- Job: the leading end of a subsea brush tool. It finds a 346 mm steel bore and must not score it.
- Datum: the tip; heights are upward.
- It fits over a steel spigot, 43.7 mm across, from 25 to 67 mm. It seats at 67 mm against a steel collar 60 mm across, which it should shield from the bore wall.
- A 6 mm pin, 60 mm long, crosses it at 57 mm. The pin's steel ends must not touch the bore.
- Load: 500 N sideways, at 32 mm.
- Seawater. It comes off at each brush change.
- Wanted: 20 a year.

Whatever touches the bore first must be softer than it. PA6 bar is, and it takes knocks without chipping. Twenty a year is work for a lathe, not for a mould.

The end is a full hemisphere of 32 mm radius, so the nose slides off an edge from any side. The 64 mm body leaves each end of the 60 mm pin 2 mm below the surface. Over the last 7 mm it flares to 66 mm, which stands 3 mm proud of the steel collar all round.

The socket is 44 mm across and 43 mm deep, with 0.3 mm of play to slide off easily and a 10 mm wall. The spigot backs it at the height of the push: 500 / (44 x 42) is about 0.3 MPa if spread evenly. Ahead of the socket 24 mm of solid nylon takes the wear.

CAD program (CadQuery, mm):

```python
"""Nose."""

import math

import cadquery as cq

LEAD = 1  # lead-in
STUB_Z = 48
NOSE_D = 64
NOSE_L = 67
NOSE_RIM_D = 66
NOSE_FLARE_L = 7
NOSE_BORE = 44
NOSE_SEAT_L = 42  # backs the nylon against a push from the side
NOSE_BORE_DEPTH = NOSE_SEAT_L + 1
NOSE_PIN_D = 6
NOSE_PIN_Z = STUB_Z + 1.5 * NOSE_PIN_D

r = NOSE_D / 2
nose = (
    cq.Workplane("XZ")
    .moveTo(0, 0)
    .threePointArc((r * math.sqrt(0.5), r * (1 - math.sqrt(0.5))), (r, r))
    .lineTo(r, NOSE_L - NOSE_FLARE_L)
    .lineTo(NOSE_RIM_D / 2, NOSE_L)
    .lineTo(0, NOSE_L)
    .close()
    .revolve(360, (0, 0, 0), (0, 1, 0))
    .faces(">Z")
    .workplane(origin=(0, 0, NOSE_L))
    .hole(NOSE_BORE, NOSE_BORE_DEPTH)
    .faces(">Z")
    .edges(cq.selectors.RadiusNthSelector(0))
    .chamfer(LEAD)
)

pin = (
    cq.Workplane("XZ")
    .center(0, NOSE_PIN_Z)
    .circle(NOSE_PIN_D / 2)
    .extrude(NOSE_RIM_D / 2, both=True)
)

result = nose.cut(pin)
```
